We need the rear corner upright of a switchgear panel's welded frame, 800 a year, half for left corners and half for right. Heights count from the floor. It stands 2180 mm high. Horizontal rails 60 mm high meet it at lower edges 0, 625, 1638 and 2120. The rear covers are held by 6.3 mm tapping screws at 80, 580, 730, 1160, 1590, 1740 and 2100. At 130, 1400 and 2050 an M8 bolt joins it to the post of the next panel, back to back. The bolt's head, or on the other panel a square weld nut 14 mm across, must lie within the post's outline and be put in from the panel's interior. A panel weighs about 500 kg and is lifted near its four top corners. Indoor use. The enclosure is IP30, also at the two ends of the row, which has two panels, so half of the posts have no next panel. I'd like one part number for both hands.

A quarter of the panel is about 1.2 kN, so joints matter more than strength. I use S235 hollow section 60 x 30 x 2 mm, sawn to 2180 mm, drilled, and coated with the welded frame. Even across the joining holes about 270 mm² of steel remains, at 4 to 5 MPa.

At each joining height a 9 mm hole passes the outer wall, so the bolt clamps that wall alone and can't crush the tube. The inner wall has a 22 mm hole in line. It admits a socket for the M8 head, or the 14 mm weld nut, whose rounded corners measure about 18 mm across.

At the row's two outer ends no bolt fills the joining holes. Left open, each would be a 9 mm way straight into the high-voltage rooms, where a 2.5 mm rod must not enter for IP30. So I add six M8 x 12 button head screws with nuts for each row: the screw shuts the hole from outside, and a socket brings the nut through the 22 mm hole. The 14 mm heads cover the holes and stand 4.4 mm out of the row's ends.

The seven cover screws cut their thread in 5 mm pilots. These go through both 30 mm walls. Turned half round about its length, the post therefore fits the other corner with its socket holes still facing inward.

The part in CadQuery (millimetres):

```python
"""Rear post."""

import cadquery as cq

FRAME_TOP = 2180
MEMBER = 60
MEMBER_DEEP = 30
TUBE_WALL = 2
JOINING_Z, SOCKET_HOLE = ((130, 780, 1470), (130, 1400, 2050)), 22  # M8 from panel to panel, front and rear
PILOT = {2.9: 2.4, 4.2: 3.2, 6.3: 5}  # holes for tapping screws
CLEARANCE = {4: 4.5, 5: 5.5, 6: 6.6, 8: 9, 10: 11, 12: 13.5}  # holes for bolts, ISO 273 medium
REAR_SCREW_Z = ((80, 580), (730, 1160, 1590), (1740, 2100))


def frame_tube(long):
    """Hollow section 30 x 60 along z."""
    outer = cq.Workplane("XY").rect(MEMBER_DEEP, MEMBER).extrude(long).edges("|Z").fillet(2 * TUBE_WALL)
    inner = (
        cq.Workplane("XY")
        .rect(MEMBER_DEEP - 2 * TUBE_WALL, MEMBER - 2 * TUBE_WALL)
        .extrude(long)
        .edges("|Z")
        .fillet(TUBE_WALL)
    )
    return outer.cut(inner)


def post(*joining):
    """The joining bolts clamp the outer wall only; a socket reaches them through the inner wall, at +x."""
    points = cq.Workplane("YZ").pushPoints(joining)
    bolts = points.circle(CLEARANCE[8] / 2).extrude(MEMBER_DEEP, both=True)  # at the row's ends screws M8 x 12 with nuts shut these
    sockets = points.circle(SOCKET_HOLE / 2).extrude(MEMBER_DEEP)
    return frame_tube(FRAME_TOP).cut(bolts).cut(sockets)


screws = (
    cq.Workplane("XZ")
    .pushPoints([(0, z) for row in REAR_SCREW_Z for z in row])
    .circle(PILOT[6.3] / 2)
    .extrude(MEMBER, both=True)
)

result = post(*[(0, z) for z in JOINING_Z[1]]).cut(screws)
```
